- Joins a 60 × 2 mm arm tube to the knuckle of a folding joint, and lets the arm's leads through.
- It passes through the knuckle from the joint's side and goes on into the tube, whose end butts against the knuckle's back.
- The knuckle's bore is 55.8 mm, and 15.5 or 16.5 mm long; both kinds take the same part. On the joint's side the bore has a 0.5 mm chamfer and opens into a recess 61 mm across. At its shallowest it is 5.2 mm deep, and nothing may stand out of it.
- A clamp squeezes the tube from outside, between 80 and 101 mm from the tube's end.
- Leads: four of 10 mm and two of 4 mm, in a bundle 43 mm across. They bend at the joint when the arm folds.
- Loads: 23 kN push in flight, which the tube's end takes; 7 kN pull at a hard landing.
- Rain and vibration. 640 a year.

A hard landing tries to pull the tube off the knuckle, so the part needs a positive stop on one side and a long bond on the other. That makes a flanged sleeve, turned from 7075-T6.

- **Flange:** 60.7 mm across and 5 mm thick, it sits below the knuckle's face. Outside the bore's chamfer it bears on about 360 mm², so 7 kN gives 19 MPa.
- **Body:** 55.7 mm across, for a glue line of 0.15 mm in the tube's 56 mm bore.
- **Length:** 135 mm overall, which leaves about 114 mm in the tube. The pull is then 7,000 / (π × 55.7 × 114) = 0.35 MPa in the glue, and the clamp presses on a supported tube.
- **Bore:** 50 mm passes the leads with room to spare. The wall of 2.85 mm sees 15 MPa.
- **Mouth:** a 2 mm chamfer at the flange keeps the leads off a sharp edge as the arm folds.

The part in CadQuery (millimetres):

```python
"""Upper sleeve."""

import cadquery as cq

LEAD_IN = 0.5
UPPER_D = 60
LOWER_D = 50
TUBE_WALL = 2
GLUE_PLAY = 0.3
SLEEVE_L = 135
SLEEVE_FLANGE = 2.5
SLEEVE_FLANGE_T = 5
SLEEVE_MOUTH = 2
SLEEVE_BORE = {UPPER_D: 50, LOWER_D: 36}  # the leads pass the upper one; the lower one takes the pull of the lift


def profile(points):
    """The half section of a turned piece, from (radius, height) corners."""
    return cq.Workplane("XZ").polyline(points).close()


def sleeve_d(tube_d):
    return tube_d - 2 * TUBE_WALL - GLUE_PLAY


def sleeve_profile(tube_d):
    r, bore, end = sleeve_d(tube_d) / 2, SLEEVE_BORE[tube_d] / 2, SLEEVE_L - SLEEVE_FLANGE_T
    return [(r + SLEEVE_FLANGE, -SLEEVE_FLANGE_T), (r + SLEEVE_FLANGE, 0), (r, 0), (r, end - 1), (r - LEAD_IN, end),
            (bore + LEAD_IN, end), (bore, end - LEAD_IN), (bore, SLEEVE_MOUTH - SLEEVE_FLANGE_T), (bore + SLEEVE_MOUTH, -SLEEVE_FLANGE_T)]


def sleeve(tube_d):
    """Passes through a knuckle, and is bonded in the tube"""
    return profile(sleeve_profile(tube_d)).revolve(360, (0, 0, 0), (0, 1, 0))


def make_upper_sleeve():
    return sleeve(UPPER_D)


result = make_upper_sleeve()
```
